Nobody may unscrew a side panel of this mains-powered instrument while it is plugged in. A hand-moved guard on the rear panel must hide the panel's screw until the plug is out.

Datum: an M3 pivot screw in the rear panel; x towards the mains inlet, z up, heights off the panel's face.

- Screw to hide: (−18, −59), head 5.6 mm across, top at height 4.4. It sits in a recess open towards the inlet, 7.6 mm high, with its far end at x −22 and its floor beside the head at height 4.5; the surrounding cover ends at x −13 and at height 6.8.
- Inlet collar: x 1.8 to 22.2, z −60.2 to −31.8, height 2.8. The plug enters at x 3.7 to 20.3, z −58.2 to −33.8.
- A stop peg, 3.6 mm across and 0.7 mm high, stands at (11.6, 13.0); the swing is to end there at 10°.
- Touched by bare hands, indoors.
- One per instrument, 1,200 instruments a year.

The guard has to lie flat at its pivot yet pass over a 2.8 mm collar and a 4.4 mm screw head. A flat steel blank, 1.2 mm thick, does both with two 45° bends. They lift the lower part to heights of 4.6 to 5.8 mm, clear of the screw head by 0.2 mm and of the recess's floor by 0.1 mm, and below the cover's face.

The leg runs down beside the plug, with its edge at x 2.5, where it passes 1.8 mm above the collar, and ends in a nose 5 mm high that covers the screw but for the rim of its head. At 10° the nose has moved about 10 mm and the screw is free, but the leg then lies across the plug's opening. With a plug in place the leg stops after about 1°, and the nose still reaches 1.3 mm beyond the screw's centre. The gap to the recess's far end is then 2.7 mm, and any driver in it stands more than 1.3 mm off the screw's axis, so the panel stays shut while the instrument is plugged in. A leg that kept clear of the collar, with its edge at x −0.5, would swing about 4° before it met the plug. Its nose would end 1.8 mm short of the screw's centre, and a driver shank under 3.5 mm would enter in line with the screw.

The price is room for the plug: the edge stands 1.2 mm from it, up to 3 mm above the collar. A lead whose grip is broader there would not go fully in, so the lever must be tried with the leads in use.

The upper end is widened to x 16 so that its corner meets the stop peg. All corners are rounded to 2.2 mm, and tumbling takes off the cut edges for the hands.

The model, in FreeCAD:

```python
"""Safety lever. Its nose covers the left panel's rear screw, and the panel covers the lid's screws. It swings clear only across the mains inlet, so the plug must be out. Origin: its screw, at the lever's outer face; y is up, and z runs into the rear panel, whose face is at z 1.2."""

import math
import FreeCAD as App
import Part
from FreeCAD import Vector

CATCH_SCREW = (166, 21)
SHEET = 1.2
BEND_R = 1.2
BEND = SHEET + BEND_R                       # outer radius of a bend
M3_CLEAR = 3.4
LEVER_SCREW = (-148, 80)
JOGGLE_DROP = 4.5
JOGGLE = 4.6
LEVER_CORNER = (16, 9)
LEG_EDGE = 2.5                              # 1.2 from the plug, which stops the leg before the nose bares the screw


def outline(corners, radii):
    """The flat face of a polygon through corners, each rounded to its radius; 0 leaves it sharp."""
    arcs = []
    for i, (corner, r) in enumerate(zip(corners, radii)):
        if not r:
            arcs.append((corner, None, corner))
            continue
        back = (corners[i - 1] - corner).normalize()
        ahead = (corners[(i + 1) % len(corners)] - corner).normalize()
        half = back.getAngle(ahead) / 2
        reach = r / math.tan(half)
        middle = corner + (back + ahead).normalize() * (r / math.sin(half) - r)
        arcs.append((corner + back * reach, middle, corner + ahead * reach))
    edges = []
    for i, (start, middle, end) in enumerate(arcs):
        if middle is not None:
            edges.append(Part.Arc(start, middle, end).toShape())
        edges.append(Part.LineSegment(end, arcs[(i + 1) % len(arcs)][0]).toShape())
    return Part.Face(Part.Wire(edges))


JOGGLE_FLAT = (JOGGLE - (2 * BEND_R + SHEET) * (1 - math.cos(math.pi / 4))) / math.sin(math.pi / 4)  # between its two bends of 45 degrees
JOGGLE_RUN = (2 * BEND_R + SHEET) * math.sin(math.pi / 4) + JOGGLE_FLAT * math.cos(math.pi / 4)


def lever_plan(stretch=0):
    """The lever seen from the rear panel; in the flat, what lies under the joggle is longer by stretch."""
    nose, level = -CATCH_SCREW[0] - 2.5 - LEVER_SCREW[0], CATCH_SCREW[1] + 0.5 - LEVER_SCREW[1]
    under = [(LEVER_CORNER[0], -29), (LEG_EDGE, -29), (LEG_EDGE, level - 2.5), (nose, level - 2.5), (nose, level + 2.5), (-11.5, level + 2.5), (-11.5, -48), (-5, -28)]
    corners = [(-5, LEVER_CORNER[1]), LEVER_CORNER] + [(u, v - stretch) for u, v in under]
    plan = outline([Vector(u, v, 0) for u, v in corners], [2.2] * len(corners))
    hole = Part.Face(Part.Wire(Part.makeCircle(M3_CLEAR / 2)))
    return plan.cut(hole)


knee = math.tan(math.pi / 8)
upper, lower = -JOGGLE_DROP - BEND_R * knee, -JOGGLE_DROP - JOGGLE_RUN + BEND * knee
inside, outside = [(upper, 0), (lower - SHEET * knee, SHEET - JOGGLE)], [(upper - SHEET * knee, SHEET), (lower, -JOGGLE)]
corners = [(10, 0), inside[0], outside[1], (-70, -JOGGLE), (-70, SHEET - JOGGLE), inside[1], outside[0], (10, SHEET)]
side = outline([Vector(-25, y, z) for y, z in corners], [0, BEND_R, BEND, 0, 0, BEND_R, BEND, 0])

plan = lever_plan()
plan.translate(Vector(0, 0, -JOGGLE - 1))
lever = side.extrude(Vector(45, 0, 0)).common(plan.extrude(Vector(0, 0, JOGGLE + SHEET + 2)))

result = lever
Part.show(result)
```
